We need a folding rotor blade for a small drone. Two of them make a rotor, which turns anticlockwise seen from above at up to 10,300 rpm and must then lift 0.8 N.

Each blade swings freely on a steel shoulder screw that stands on the motor's flat top, 4.2 mm from the rotor's axis. The shoulder is 2.4 mm across, and the head begins 4.0 mm above the motor. The head is 4.0 mm across and 1.1 mm high. Allow 0.1 to 0.2 mm of end play, so that spin alone throws the blade out straight.

The next rotor, of the same size, has its axis 123 mm away. The arm that carries the motor runs under the blades, its top 2.3 mm below the motor's top. Blades get bent in bags and hit furniture, and customers replace them with one screw. Four of this hand go on each drone: 400,000 a year.

I reach 52 mm from the pivot, so the rotor is 112 mm across and clears its neighbour by about 10 mm.

A blade of roughly 0.8 g pulls outward with about 25 N at full speed. Spread over the narrow part near the root, that is about 4 MPa, so stiffness and knocks decide the material, and I mould it in nylon with 30% glass.

The chord grows to 14.2 mm about halfway out and narrows to 4.8 mm at the tip. The pitch falls from 19 to 12 degrees, because the tip moves faster. The section is arched by 4.5% and thins to 0.75 mm so that the mould fills, and a short bevel then brings the trailing edge to 0.25 mm. At its lowest that edge hangs 0.3 mm below the root's underside, and passes 2 mm above the arm.

The round root is 4.8 mm high with a 2.6 mm bore. A counterbore for the screw's head leaves 3.85 mm under it, so the blade keeps 0.15 mm of end play.

The part in build123d (millimetres):

```python
"""Blade B, which turns anticlockwise: the last line mirrors a clockwise blade. The origin is the pivot, and z = 0 is the root's underside."""

import math
from functools import cache
from build123d import *

PLAY = 0.1
ROOT_HEIGHT = 4.8
BLADE_PLAY = 0.15
SCREW_SHOULDER = 2.4
SCREW_GRIP = 4.0
BLADE = [(1.6, -1.8, 1.8, 3, 0, 1.5), (6, -4.1, 3.8, 2.6, 17, 1.3), (12, -6.1, 5.7, 2.45, 19, 1.2), (19, -6.9, 7.2, 2.25, 17, 1.15), (27, -6.6, 7.6, 2.15, 15.5, 1.1),
         (36, -5.3, 6.8, 2.1, 14, 1), (44.5, -3.8, 4.9, 2.15, 13, 0.9), (52, -2.4, 2.4, 2.2, 12, 0.8)]  # span, leading and trailing edge, height, pitch, thickness
AEROFOIL = [(0.03, 0.48), (0.12, 0.85), (0.33, 1), (0.62, 0.92)]  # share of the chord, and of the thickness there
CAMBER = 0.045  # as a share of the chord
BLADE_HEEL, BLADE_BEVEL, BLADE_EDGE = 0.75, 0.5, 0.25  # the section thins to the least that fills, and a short bevel on its back makes the trailing edge


def outline(points, inset=0.0, z=0.0, plane=Plane.XY):
    """The sketch through corners (x, y, radius), moved inward by inset, at height z over the plane."""
    if sum(a[0] * b[1] - a[1] * b[0] for a, b in zip(points, points[1:] + points[:1])) < 0:
        points = points[::-1]
    corners, runs = [Vector(p[0], p[1], z) for p in points], []
    for k, corner in enumerate(corners):
        come, go = (corner - corners[k - 1]).normalized(), (corners[(k + 1) % len(corners)] - corner).normalized()
        turn = math.atan2(come.cross(go).Z, come.dot(go))
        inward = Vector(0, 0, 1).cross(come + go).normalized()
        corner = corner + inward * (inset / math.cos(turn / 2))
        if len(points[k]) > 2 and points[k][2]:
            radius = max(points[k][2] - inset * math.copysign(1, turn), 0.2)
            reach, rise = radius * math.tan(abs(turn) / 2), math.copysign(radius / math.cos(turn / 2) - radius, turn)
            runs.append([corner - come * reach, corner + inward * rise, corner + go * reach])
        else:
            runs.append([corner])
    edges = []
    for run, following in zip(runs, runs[1:] + runs[:1]):
        edges += [Edge.make_three_point_arc(*run)] if len(run) > 1 else []
        edges.append(Edge.make_line(run[-1], following[0]))
    return plane * Face(Wire(edges))


def blade_point(row, share, above=0.0):
    """A point over a section's arched middle line, at this share of the chord from the leading edge."""
    span, lead, trail, height, pitch, _ = row
    chord = trail - lead
    return Vector(span, lead + share * chord, height + chord * ((0.5 - share) * math.tan(math.radians(pitch)) + 4 * CAMBER * share * (1 - share)) + above)


@cache
def make_blade_a():
    """Turns clockwise seen from above: an arched aerofoil with a round nose and a bevelled trailing edge, which twists toward its tip."""
    sections = []
    for row in BLADE:
        heel = 1 - BLADE_BEVEL / (row[2] - row[1])
        back, face = ([*(blade_point(row, share, way * part * row[5] / 2) for share, part in AEROFOIL), blade_point(row, heel, way * BLADE_HEEL / 2)] for way in (1, -1))
        shares, tail = [0, *(math.sqrt(share) for share, _ in AEROFOIL), math.sqrt(heel)], [back[-1], *(blade_point(row, 1, edge - BLADE_HEEL / 2) for edge in (BLADE_EDGE, 0)), face[-1]]
        sides = [Edge.make_spline([blade_point(row, 0), *side], parameters=shares) for side in (back, face)]
        sections.append(Face(Wire([*sides, *(Edge.make_line(a, b) for a, b in zip(tail, tail[1:]))])))
    with BuildPart() as blade:
        loft(sections)
        revolve(outline([(0, 0), (2.6, 0), (2.65, 2.5), (2.95, 2.7), (2.92, ROOT_HEIGHT - 0.25), (2.7, ROOT_HEIGHT), (0, ROOT_HEIGHT)], plane=Plane.XZ), Axis.Z)
        with Locations((0, 0, ROOT_HEIGHT)):
            CounterBoreHole(SCREW_SHOULDER / 2 + PLAY, 2.1, ROOT_HEIGHT - SCREW_GRIP + BLADE_PLAY)
    return blade.part


result = mirror(make_blade_a(), Plane.XZ)
```
